- Splash cover under a drone's power board; removed for service while all plugs stay in.
- Datum: centre of the plate above, underside z = 0; x right, y forward, mm.
- Board: 80 × 96, corners cut square to the arms at radius 54; top at z −15, 1.6 thick.
- Fixing points: M3 threads facing down at (±32, ±18), z −22.6.
- Plugs on the board's top: one leaves rearward at x 3, 20.8 wide; four leave along the arms, 48.7° either side of the x axis, 10.2 wide.
- Leads up to 2.6 thick leave forward at x 0, ±8, ±16; right at y 7.5 and −6.5; left at y 7.5.
- Legs begin at radius 58.
- The board needs cooling by the propellers' wash, and water that gets in must leave.
- Five a year.

Service decides the shape: if the cover drops straight down past its plugs, every opening must be a notch that is open at the top rim. The wide plugs get 22.8 and 11.7 mm notches, and the thin leads get 3.6 mm slits. All start 1 mm below the board's top.

It is a tray with a 1.4 mm wall, printed in nylon powder, which gives the cut-off corners and all the notches without tools. The wall stands 3 mm from the board at the sides but only 1 mm at the corners, where its outside reaches radius 56.4 and the legs begin at 58. The rim stops 1 mm below the plate.

Four 8 mm seats take the screws. The lower edge is rounded by 5 mm. On each side, six upright slots of 11 × 3 mm let the wash through over the board, and four 6 mm holes in the floor are its drains.

Surface tension sets the drains' size. It (0.072 N/m) can hold 4 × 0.072 / 0.003 = 96 Pa over a 3 mm hole, which is nearly 10 mm of water, and the board's underside is only 8 mm above the hole's mouth. A 6 mm hole halves the water held to 5 mm at most, which stays 3 mm below the board.

CAD program (CadQuery, mm):

```python
"""Belly cover. Its notches are open to the rim: it comes off with every plug in place.

Here z = 0 is the cover's underside, 24.6 below the plate's. LOWER_Z, POWER_Z and COVER_Z are heights above the ground.
"""

import cadquery as cq

ON = (True, True, False)
ARM_ANGLE = 48.7
ARM_ANGLES = (ARM_ANGLE, -ARM_ANGLE, 180 + ARM_ANGLE, 180 - ARM_ANGLE)
LOWER_Z = 106
M3_CLEAR = 3.4
BOSS_D = 8
SPACER_H = 6
BOARD_T = 1.6
POWER_BOARD, POWER_CORNER = (80, 96), 54
POWER_POST_H = 15
POWER_HOLES = [(x, y) for x in (-32, 32) for y in (-18, 18)]
POWER_Z = LOWER_Z - POWER_POST_H - BOARD_T
XT30_BODY = (10.2, 5.2)
XT90_X = 3
XT90_BODY = (20.8, 10.3)
OUTLET_X, OUTLET_Y, OUTLET_PITCH = POWER_BOARD[0] / 2 - 1, POWER_BOARD[1] / 2 - 1, 8
FRONT_OUTLETS = ("crown lamp", "left lamp", "ranger", "scanner", "right lamp")
OUTLETS = {**{job: ("PH-2", ((k - 2) * OUTLET_PITCH, OUTLET_Y), 0) for k, job in enumerate(FRONT_OUTLETS)},
           "autopilot": ("GH-6", (OUTLET_X, 7.5), -90), "computer": ("XH-4", (OUTLET_X, -6.5), -90), "trigger": ("GH-2", (-OUTLET_X, 7.5), 90)}
COVER_WALL, COVER_SEAT, COVER_EDGE = 1.4, 2, 5
COVER_GAP, COVER_CORNER_GAP, COVER_SLIT = 3, 1, 3.6
COVER_Z = POWER_Z - SPACER_H - COVER_SEAT
COVER_H = LOWER_Z - 1 - COVER_Z
ARMS = [cq.Location((0, 0, 0), (0, 0, 1), a) for a in ARM_ANGLES]
MOUTHS = {job: cq.Location((*at, 0), (0, 0, 1), turn) for job, (_, at, turn) in OUTLETS.items()}


def both_sides(half):
    """The given points, and their mirror images at -x."""
    return [*half, *((-x, y) for x, y in reversed(half))]


def power_outline(side=0, corner=0):
    """The power board's outline, cut off square to each arm."""
    return (
        cq.Sketch()
        .rect(POWER_BOARD[0] + 2 * side, POWER_BOARD[1] + 2 * side)
        .push([arm * cq.Location((POWER_CORNER + corner + 10, 0, 0)) for arm in ARMS])
        .rect(20, 40, mode="s")
        .reset()
        .vertices()
        .fillet(3 + side)
        .reset()
    )


board_top = POWER_Z + BOARD_T - COVER_Z
room = (
    cq.Workplane("XY", origin=(0, 0, COVER_WALL))
    .placeSketch(power_outline(COVER_GAP, COVER_CORNER_GAP))
    .extrude(COVER_H)
    .faces("<Z")
    .edges()
    .fillet(COVER_EDGE - COVER_WALL)
)
cover = (
    cq.Workplane("XY")
    .placeSketch(power_outline(COVER_GAP + COVER_WALL, COVER_CORNER_GAP + COVER_WALL))
    .extrude(COVER_H)
    .faces("<Z")
    .edges()
    .fillet(COVER_EDGE)
    .cut(room)
)
bosses = cq.Workplane("XY").pushPoints(POWER_HOLES).circle(BOSS_D / 2).extrude(COVER_SEAT)
screws = cq.Workplane("XY").pushPoints(POWER_HOLES).circle(M3_CLEAR / 2).extrude(COVER_H)
cover = cover.union(bosses).cut(screws)

# notches for the plugs and leads
notches = cq.Workplane("XY", origin=(0, 0, board_top - 1))
cover = (
    cover
    .cut(notches.pushPoints([(XT90_X, -POWER_BOARD[1] / 2)]).box(XT90_BODY[0] + 2, 12, COVER_H, centered=ON))
    .cut(
        notches.pushPoints([arm * cq.Location((POWER_CORNER, 0, 0)) for arm in ARMS])
        .box(12, XT30_BODY[0] + 1.5, COVER_H, centered=ON)
    )
    .cut(notches.pushPoints(list(MOUTHS.values())).box(COVER_SLIT, 14, COVER_H, centered=ON))
)

# the propellers' wash cools the board
vents = (
    cq.Workplane("YZ")
    .pushPoints([(y + dy, z) for y, z in both_sides([(21, board_top + 5)]) for dy in (-6, 0, 6)])
    .slot2D(11, 3, 90)
    .extrude(POWER_BOARD[0], both=True)
)
# drains, too wide for surface tension to hold water up to the board
drains = cq.Workplane("XY").rarray(40, 70, 2, 2).circle(3).extrude(COVER_H)

result = cover.cut(vents).cut(drains)
```
